A street charger stands on a steel plate, 265 x 365 mm with its top 11 mm above the ground, and needs a skirt that hides the plate's edge, stands sun and -25 to +40 °C, and bears a foot on its ledge. Measured from the charger's axis, it slides down over corner posts that fill a 251 x 351 mm outline (ends of radius 175.5, sides 588, corners 28), then closes up to panels at y = ±152 between x = ±76, and at x = -111 and +93.8 between y = ±110, round an 18 mm door pivot at (104, 99) and below a door edge 41 mm up. The plate has M4 clearance holes at (±35, ±165), drain water runs out along the ground at the rear in 10 mm channels, cut through the 3 mm mat under the plate, at y = ±84, and 1,500 are needed a year.

The skirt must follow an irregular column, hide a plate and carry a foot. At 1,500 a year I mould it in one piece, in ASA, which stands sunlight.

- **Skirt:** 3 mm thick and 275 x 375 mm at the ground, which leaves about 1.6 mm round the plate. It leans in 1 mm over its 33 mm height, so that it leaves the mould.
- **Top:** its outer 9 mm slope up to 36 mm, so rain runs off there. The rest is flat and stays 5 mm under the door.
- **Opening:** 0.6 mm clear of posts, panels and pivot, so that the piece slides down over the posts.
- **Ribs:** at the door the ledge is up to 43 mm deep. Four ribs there and four at the rear stand on the plate and carry the foot. They are 1.8 mm at the root, 60% of the wall, to limit sink marks.
- **Fixing:** four bosses stand on the plate and take M4 heat-set inserts.
- **Drains:** two notches, 10 x 3 mm, let the water out.

The part in build123d (millimetres):

```python
"""Plinth."""

from math import atan2, copysign, degrees, radians, sqrt, tan
from build123d import *

WIDTH = 375
DEPTH = 275
SIDE_R, CORNER_R, LEAST_CORNER_R = 600, 40, 10
WALL = 3  # of skirt and deck
ROOT_R = 0.75
RIB_ROOT = 1.8
DRAFT, SHUT_OFF = 0.6, 5  # degrees: on bosses, their holes and ribs, and where a parting line steps
MAT_T = 3
BASE_T = 8
FOOT_Z = MAT_T + BASE_T
PLINTH_H, PLINTH_RIM_H, PLINTH_RIM_INSET, PLINTH_DECK_INSET, PLINTH_EDGE_R = 36, 33, 1, 10, 5
PLINTH_GAP = 0.6  # round the column
PLINTH_SCREW_PITCH = (70, 330)
PLINTH_BOSS_D, PLINTH_RIBS_Y = 8.6, (-75, -25, 25, 75)
WEEP_W, WEEP_REACH = 10, 24  # notches in the plinth's rear skirt let the drains' water out
POST_INSET, POST_X = 12, 76  # the panels at y = +-FASCIA_Y show between the posts at +-POST_X
POST_Y = 110
FASCIA_Y = 152
REAR_X, FRAME_X = 111, 93.8  # outer faces of rear panel and door frame
INSERT_L = 8
DOOR_X = 112
PIVOT_X = 99
PIVOT_IN = 8
PIVOT_D = 18
GEAR_T = 1.5
HOSE_X = 84
TIED_Z = 5
UP = (Align.CENTER, Align.CENTER, Align.MIN)


def corners(pitch, at=(0, 0)):
    return [(at[0] + i * pitch[0] / 2, at[1] + k * pitch[1] / 2) for k in (-1, 1) for i in (-1, 1)]


def lean(length, draft=DRAFT):
    """How far a drafted wall of that length leans."""
    return abs(length) * tan(radians(draft))


PIVOT = (DOOR_X - PIVOT_IN, PIVOT_X)
OUTFALLS = [(GEAR_T - POST_X + TIED_Z, k * HOSE_X) for k in (-1, 1)]


def plan(inset, z=0):
    """The pedestal's outline, set in by inset, at height z."""
    end, side, corner = WIDTH / 2 - inset, SIDE_R - inset, max(CORNER_R - inset, LEAST_CORNER_R)
    far = Vector(DEPTH / 2 - SIDE_R, 0)  # centre of the side arc
    x = ((side - corner) ** 2 - (end - corner) ** 2 - far.X ** 2) / (-2 * far.X)
    centre = Vector(x, sqrt((end - corner) ** 2 - x ** 2))
    a, b = far + (centre - far).normalized() * side, centre.normalized() * end
    points = [(a.X, -a.Y), (a.X, a.Y), (b.X, b.Y), (-b.X, b.Y), (-a.X, a.Y), (-a.X, -a.Y), (-b.X, -b.Y), (b.X, -b.Y)]
    with BuildSketch(Plane.XY.offset(z)) as outline:
        with BuildLine():
            for p, q, r in zip(points, points[1:] + points[:1], (side, corner, end, corner) * 2):
                RadiusArc(p, q, -r)
        make_face()
    return outline.sketch


def tiers(*levels):
    """A solid through the plan at each (inset, z)."""
    with BuildPart() as solid:
        loft([plan(*level) for level in levels], ruled=True)
    return solid.part


def pegs(points, d, root, tip):
    """Drafted round pegs, for bosses and cored holes: d across at z = tip, wider at z = root."""
    with BuildPart() as solid:
        with Locations(*[Location((x, y, root), (0 if tip > root else 180, 0, 0)) for x, y in points]):
            Cone(d / 2 + lean(tip - root), d / 2, abs(tip - root), align=UP)
    return solid.part


def insert_seats(points, d, mouth, floor):
    """Tapered seats for heat-set inserts of that thread, cored on to z = floor."""
    return [pegs(points, d + 1 - 2 * lean(INSERT_L), mouth, mouth + INSERT_L), pegs(points, d + 0.1, mouth + INSERT_L, floor)]


def rib(start, end, t, root, tip, draft=DRAFT):
    """A drafted rib between two points: t thick at z = tip, thicker at z = root."""
    line = Vector(*end) - Vector(*start)
    with BuildPart() as solid:
        with BuildSketch(Location(Vector(*start, root) + line / 2, (0, 0, degrees(atan2(line.Y, line.X))))):
            Rectangle(line.length, t + 2 * lean(tip - root, draft))
        extrude(amount=tip - root, taper=draft)
    return solid.part


def edges_at(shape, *heights):
    """Its edges that lie level at one of those heights."""
    return shape.edges().filter_by(lambda edge: any(all(abs((edge @ k).Z - z) < 0.01 for k in (0, 0.5, 1)) for z in heights))


def inside_corners(shape):
    """Its sharp hollow edges."""
    sides = {}
    for face in shape.faces():
        for edge in face.edges():
            sides.setdefault(edge, []).append((face.normal_at(edge @ 0.5), edge % 0.5))
    return ShapeList(edge for edge, ((first, along), *others) in sides.items() if others and first.cross(others[0][0]).dot(along) < -0.2)


def span(x0, x1, y0, y1):
    with BuildSketch() as field:
        with Locations(((x0 + x1) / 2, (y0 + y1) / 2)):
            Rectangle(abs(x1 - x0), abs(y1 - y0))
    return field.sketch


def weeps():
    """Where the mat's channels meet the plinth's skirt."""
    with BuildPart() as notches:
        with BuildSketch():
            with Locations(*[(WEEP_REACH / 2 - DEPTH / 2 - WALL, y) for _, y in OUTFALLS]):
                Rectangle(WEEP_REACH, WEEP_W)
        extrude(amount=MAT_T, taper=SHUT_OFF)
    return notches.solids()


knee, under, screws = PLINTH_RIM_H - 0.75 * WALL, PLINTH_H - WALL, corners(PLINTH_SCREW_PITCH)
tip = RIB_ROOT - 2 * lean(under - FOOT_Z)
with BuildPart() as room:
    add(tiers((WALL, 0), (PLINTH_RIM_INSET + WALL, knee), (PLINTH_DECK_INSET, under)))
    fillet(edges_at(room, knee, under), PLINTH_EDGE_R - WALL)
    # The ribs stand on the base plate, so that the deck bears a foot
    add([rib((k * (x + WALL), y), (k * DEPTH / 2, y), tip, under, FOOT_Z) for k, x in ((1, FRAME_X), (-1, REAR_X)) for y in PLINTH_RIBS_Y], mode=Mode.SUBTRACT)
    add([rib((x, y), (x, copysign(WIDTH / 2, y)), tip, under, FOOT_Z + 2) for x, y in screws], mode=Mode.SUBTRACT)
    add(pegs(screws, PLINTH_BOSS_D, under, FOOT_Z), mode=Mode.SUBTRACT)
with BuildPart() as plinth:
    add(tiers((0, 0), (PLINTH_RIM_INSET, PLINTH_RIM_H), (PLINTH_DECK_INSET, PLINTH_H)))
    fillet(edges_at(plinth, PLINTH_RIM_H), PLINTH_EDGE_R)
    add(room.part, mode=Mode.SUBTRACT)
    fillet(inside_corners(plinth), ROOT_R)
    with BuildSketch():  # the column's opening; under the door the deck runs in to the frame
        add(plan(POST_INSET - PLINTH_GAP))
        for k in (-1, 1):
            add(span(PLINTH_GAP - POST_X, POST_X - PLINTH_GAP, k * (FASCIA_Y + PLINTH_GAP), k * WIDTH), mode=Mode.SUBTRACT)
        for k, x in ((1, FRAME_X), (-1, REAR_X)):
            add(span(k * (x + PLINTH_GAP), k * DEPTH, PLINTH_GAP - POST_Y, POST_Y - PLINTH_GAP), mode=Mode.SUBTRACT)
        with Locations(PIVOT):
            Circle(PIVOT_D / 2 + PLINTH_GAP)
        add(span(FRAME_X, PIVOT[0] + PIVOT_D / 2 + PLINTH_GAP, PIVOT[1], POST_Y))
        add(span(FRAME_X, PIVOT[0], PIVOT[1] - PIVOT_D / 2 - PLINTH_GAP, POST_Y))
    extrude(amount=PLINTH_H, mode=Mode.SUBTRACT)
    add(insert_seats(screws, 4, FOOT_Z, under), mode=Mode.SUBTRACT)
    add(weeps(), mode=Mode.SUBTRACT)

result = plinth.part
```
